A laser sensor stands out from each flank of a self-driving vehicle and will get hit, mostly from above and below, by trays, hands and bench edges. Protect it. It must keep its view forward, back and outward.

The sensor is 60 x 60 mm and stands 62 mm out. Two M4 screws, 20 mm either side of its centre along the flank, come from inside through the 2 mm flank sheet. They are 10 mm long and need 5 mm of thread in the sensor. Its lead passes an 18 mm hole at the centre.

The flank's face is 242 mm from the vehicle's centre line, and the sensor sits 135 mm behind the vehicle's centre. The vehicle turns on the spot: nothing may pass a 350 mm radius. Someone may lean on the edge with 200 N. 80 a year.

Hits come from above and below while the view lies fore, aft and outward, so a U with one shelf over the sensor and one under it does the job. The shelves stand 69 mm out, 4 mm past the sensor's front.

The base lies between sensor and flank, held by the same two screws. Those leave 10 − 2 − 5 = 3 mm, which sets the sheet. In 5052-H32, 200 N on a shelf's edge, 67.5 mm from the middle of the base's sheet, gives 200 × 67.5 / (72 × 9 / 6) = 125 MPa beside the fold, below its yield of about 190. But the moment runs on to the screws, where the three holes leave 72 − 18 − 2 × 4.5 = 45 mm of sheet: 200 × 67.5 / (45 × 9 / 6) = 200 MPa, just over yield. The sensor's back would take a share, but the guard is there to spare it. So in 5052-H32 the guard misses the 200 N; it must be made of 3 mm steel S355MC, which yields at 355 MPa, in the same shape.

The shelves are 72 mm wide. With square corners they would reach √(311² + 171²) = 355 mm from the vehicle's centre; a 25 mm radius brings that to 346.

It is laser cut and folded twice, with 14 mm free above and below the sensor, then tumbled for hands and powder coated.

CAD program (FreeCAD, mm):

```python
"""Laser guard. The origin is on the flank's face at the sensor's centre: X runs along the flank, Y up and Z outward."""

import math
import FreeCAD as App
import Part
from FreeCAD import Vector

CLEARANCE = {2: 2.4, 2.5: 2.9, 3: 3.4, 4: 4.5, 5: 5.5, 6: 6.6, 8: 9, 10: 11}  # ISO 273
GUARD_T = 3


def sin(degrees):
    return math.sin(math.radians(degrees))


def cos(degrees):
    return math.cos(math.radians(degrees))


def polar(r, angle):
    return Vector(0, r * cos(angle), r * sin(angle))


def both(size, middle=0):
    return (middle - size / 2, middle + size / 2)


def strip(start, heading, thickness, legs):
    """The edge view of bent sheet: legs are flat lengths and bends (angle, inside radius); the metal lies left of the way."""
    at, t = Vector(0, *start), thickness
    first = Part.LineSegment(at, at + polar(t, heading + 90)).toShape()
    right, left = [], []
    for leg in legs:
        if isinstance(leg, tuple):
            angle, radius = leg
            hand = math.copysign(90, angle)
            outer = radius + t * (angle > 0)
            centre = at + polar(outer, heading + hand)
            for side, r in ((right, outer), (left, outer - math.copysign(t, angle))):
                points = [centre + polar(r, heading - hand + angle * k / 2) for k in range(3)]
                side.append(Part.Arc(*points).toShape())
            heading += angle
            at = centre + polar(outer, heading - hand)
        else:
            for side, p in ((right, at), (left, at + polar(t, heading + 90))):
                side.append(Part.LineSegment(p, p + polar(leg, heading)).toShape())
            at = at + polar(leg, heading)
    last = Part.LineSegment(at, at + polar(t, heading + 90)).toShape()
    return Part.Face(Part.Wire(right + [last] + left[::-1] + [first]))


def pierce(shape, places, d, depth=12):
    """Holes that are cut with the outline."""
    return shape.cut([Part.makeCylinder(d / 2, depth, place) for place in places])


def laser_places(z):
    return [Vector(x, 0, z) for x in both(40)]


LASER_GUARD = strip((-47, 69), -90, GUARD_T, [63, (90, GUARD_T), 82, (90, GUARD_T), 63])

guard = LASER_GUARD.translated(Vector(-36, 0, 0)).extrude(Vector(2 * 36, 0, 0))
corners = [e for e in guard.Edges if e.CenterOfMass.z > 69 - 0.1 and e.Length < GUARD_T + 0.1]
guard = guard.makeFillet(25, corners)
guard = pierce(guard, laser_places(0), CLEARANCE[4], GUARD_T)
guard = pierce(guard, [Vector()], 18, GUARD_T)

result = guard
Part.show(result)
```
